- 2,000 a year, two to each mobile robot: one across each end of its battery, to stop it sliding out.
- Datum: the floor plate's top, z = 0, and the battery's centre line, x = 0.
- Battery: 130 wide, 100 high, 6 kg. Its end stands 0.5 behind the plane of the brackets' faces.
- Two brackets, 16 wide, with flat outer faces and an M4 thread each at x = ±78, z = 8.
- The battery's socket sits on the same end face at x = 30 and reaches down to z = 66; its plug must go in with this piece fitted.
- Load: about 20 N, from a hard stop on a ramp.
- One of the two comes off from outside whenever the battery is changed.
- Dry, indoors.

A flat bar on edge does this job, so it is laser cut from 3 mm S235 and powder coated, with no bends.

It is 176 long, which leaves 10 mm of metal beyond each screw's centre. It is 40 high and stands 1 mm clear of the floor plate, so its top edge is at z = 41. That leaves 25 mm under the battery's socket, and the plug can stay in.

Two 5 mm holes take M4 screws with 0.5 mm of play a side for the brackets' position. They lie 13 below the bar's middle, where the brackets have their threads. The bar is the same left and right, so one piece serves both ends of the battery.

The load hardly matters: 20 N spread over the battery's width bends the bar with about 0.46 N m, or 8 MPa. The corners are rounded to 3 for the hands that reach past.

The part in build123d (millimetres):

```python
"""Battery hatch. It stands on edge across each end of the battery; the rear one comes off to let it out.

It is drawn lying flat about its middle: y points up, y = 0 is 21 over the floor plate's top, and the face on the brackets is z = 0.
FLOOR_Z less FRONT_SCREW_Z gives the height of the brackets' threads over the floor plate's top, 8.
"""

from build123d import *

SIDES = (-1, 1)
FRONT_SCREW_Z = 62
FLOOR_Z = 70
HATCH = (176, 40, 3)
HATCH_SCREW_X = 78


def pad(z, half_x, half_y, radius, y=0, x=0, plane=Plane.XY):
    """A rounded rectangle, z off a plane."""
    with BuildSketch(plane.offset(z)) as sketch:
        with Locations((x, y)):
            RectangleRounded(2 * half_x, 2 * half_y, radius)
    return sketch.sketch


HATCH_PORTS = [(side * HATCH_SCREW_X, FLOOR_Z - FRONT_SCREW_Z - HATCH[1] / 2 - 1) for side in SIDES]

with BuildPart() as hatch:
    extrude(pad(0, HATCH[0] / 2, HATCH[1] / 2, 3), HATCH[2])
    with Locations(*HATCH_PORTS):
        Hole(2.5)

result = hatch.part
```
